Please design the flat panel that closes the rear of a tugger's welded body below and beside its charging recess. Measure from the centreline and up from the floor.

The two 3 mm side skins wrap round the tail corners and end at ±150 mm; the joints are to be ground flush. Their corner curves end at ±155. The deck's underside is at 266 and the body's skirt line at 35.

The recess is open to the rear and through the deck. Its walls reach the panel's inner face at ±135, and its floor has its top at 117 and is welded to that face. The panel carries no towing load, only knocks from passing carts. Indoors, painted with the body, 150 a year.

This panel continues the side skins, so it takes their material and thickness: 3 mm S235. The butt welds at ±150 can then be ground flush, and they lie on flat metal, 5 mm inside the corner curves.

It is a laser-cut blank, 300 mm wide and 231 tall, with no bends. It is welded in and powder coated with the body.

The recess opening is 270 mm wide and starts at height 117, level with the recess floor. It runs out through the top edge, because the deck is open there as well. That leaves a band 82 mm deep below and two 15 mm strips that rise to the deck. The strips are slender until they are welded to the side skins and the deck. The two lower corners of the opening have a 10 mm radius, so the cut has no sharp notch where band and strip meet.

The part in CadQuery (millimetres):

```python
"""Tail plate."""

import cadquery as cq

LENGTH = 1340
DECK = 270
SKIRT = 35
SKIN = 3
PLATE = 4
UNDER = DECK - PLATE
TAIL_SEAM = 150
RECESS_MOUTH = 135
RECESS_Z = 117


def station(x):
    """A cross-section of the vehicle: sketched in y and z, facing the tail."""
    return cq.Workplane("YZ", origin=(x, 0, 0))


recess = (
    station(LENGTH - SKIN)
    .center(0, (RECESS_Z + DECK + 20) / 2)
    .rect(2 * RECESS_MOUTH, DECK + 20 - RECESS_Z)
    .extrude(SKIN)
    .edges("|X")
    .fillet(10)
)

tail = (
    station(LENGTH - SKIN)
    .center(0, (SKIRT + UNDER) / 2)
    .rect(2 * TAIL_SEAM, UNDER - SKIRT)
    .extrude(SKIN)
    .cut(recess)
)

result = tail
```
